Each end of a coal-cutting drum slides in and out to change the cutting width. This is the outermost ring of that end, which carries the picks. Distances run outward from its inner face.

- At 0 it is welded to a sliding sleeve of 539.6 mm outside and 480 mm inside diameter.
- A disc 459.8 mm across and 30 mm thick is welded inside it, from 27 to 57 mm. The shifting cylinder pushes on the disc with 106 kN and pulls with 54 kN.
- Fourteen pick blocks are welded round the outside on pads, centred between 77 and 221 mm.
- The drum brings 125 kNm, double in a jam.
- Coal and stone grind on it all the time.
- 20 a year.

It is a ring with heavy things welded to it, so I saw it from thick-walled S355 tube. 540 mm is not a stock size, and rolled tube can be millimetres out, so the blank is 559 mm outside with a 60 mm wall, turned to 540 mm and bored to 460 mm. Rolling such a short ring from 40 mm plate would add a seam to every piece. At 255 mm each, a year's 20 rings come out of one 6 m tube.

Torque does not set the wall. In a jam, 250 kNm on this section gives only 17 MPa of shear. The thickness is there for fourteen block welds side by side and for years of grinding. It also brings the bore to a nominal 460 mm, to suit the 459.8 mm disc.

The outside matches the sleeve's, so the joint has a step of only 0.2 mm. But two square edges would leave the weld no groove, and it can't stand proud: with the end drawn in, the joint stops 5 mm from a guide band that fits closely round the sleeve. So the ring's outer edge at 0 has a bevel 15 mm deep at 45°. Filled and ground flush, that weld takes the 250 kNm at 40 MPa of shear. At 255 mm the shell ends 34 mm beyond the centres of the last pads. Those pads overhang it a little, so the picks and not the shell meet the rib first.

The part in OpenSCAD (millimetres):

```openscad
// End shell.

$fn = 360;

SLEEVE_D = 540;
SLEEVE = [1710, 2550];
BRIGHT_END = 2295;

bore = SLEEVE_D - 80;
length = SLEEVE[1] - BRIGHT_END;
bevel = 15;  // for the weld to the sleeve, which is ground flush

// Revolves (diameter, z) corners about Z.
module spun(profile) {
    rotate_extrude()
        polygon([for (p = profile) [p[0] / 2, p[1]]]);
}

module end_shell() {
    spun([
        [bore, 0],
        [SLEEVE_D - 2 * bevel, 0],
        [SLEEVE_D, bevel],
        [SLEEVE_D, length],
        [bore, length]
    ]);
}

end_shell();
```
